- Small round dress cap for the back of a toy robot. It covers a plain seat and does no work.
- The seat is a flat round face, 12.9 mm across, on a 2 mm plastic wall. A 3.5 mm hole goes through its centre.
- Behind the wall there is at least 2 mm of free room.
- Children will pick at it with their nails. It must stay on under a 90 N pull, because it is small enough to swallow.
- Used indoors and dry, and handled daily.
- 200,000 a year, two on each robot.

A cap this small needs no screw. I mould it in ABS and cement it to its seat, with a peg to centre it. The peg is 3.4 mm where it enters the 3.5 mm hole and slims slightly toward its tip. It is 3 mm long, so it comes 1 mm through the wall.

The cap is 10.5 mm across, which leaves 1.2 mm of the seat showing all round. It stands 3.5 mm high with a 1 mm bevel, so a nail finds little to lift. A ring-shaped recess 1.8 mm deep runs round the peg. It keeps the top at 1.7 mm and the rim at about 1.3 mm, and it takes surplus cement. A solid peg is about 3.5 mm thick where it meets the top, twice the top's own thickness, and the face is likely to sink over it. So the peg has a 1.5 mm hole up its middle, 4.8 mm deep from the tip; that leaves a wall of about 1 mm round the hole and the full 1.7 mm over it.

The rim bonds over about 38 mm². A pull of 90 N is then 2.4 MPa on the cement even without the peg; that is to be tested.

The part in CadQuery (millimetres):

```python
"""Back cap."""

import cadquery as cq

PEG_D = 3.4
CAP_D = 10.5
CAP_H = 3.5

r = CAP_D / 2
# The hole up the peg keeps the face from sinking over it
cap = (
    cq.Workplane("XZ")
    .polyline([
        (0, 1.8),
        (0.7, 1.8),
        (0.75, -3),
        (PEG_D / 2 - 0.03, -3),
        (PEG_D / 2 + 0.03, 1.8),
        (r - 1.4, 1.8),
        (r - 1.3, 0),
        (r, 0),
        (r - 0.1, CAP_H - 1),
        (r - 1.1, CAP_H),
        (0, CAP_H),
    ])
    .close()
    .revolve(360, (0, 0, 0), (0, 1, 0))
)

result = cap
```
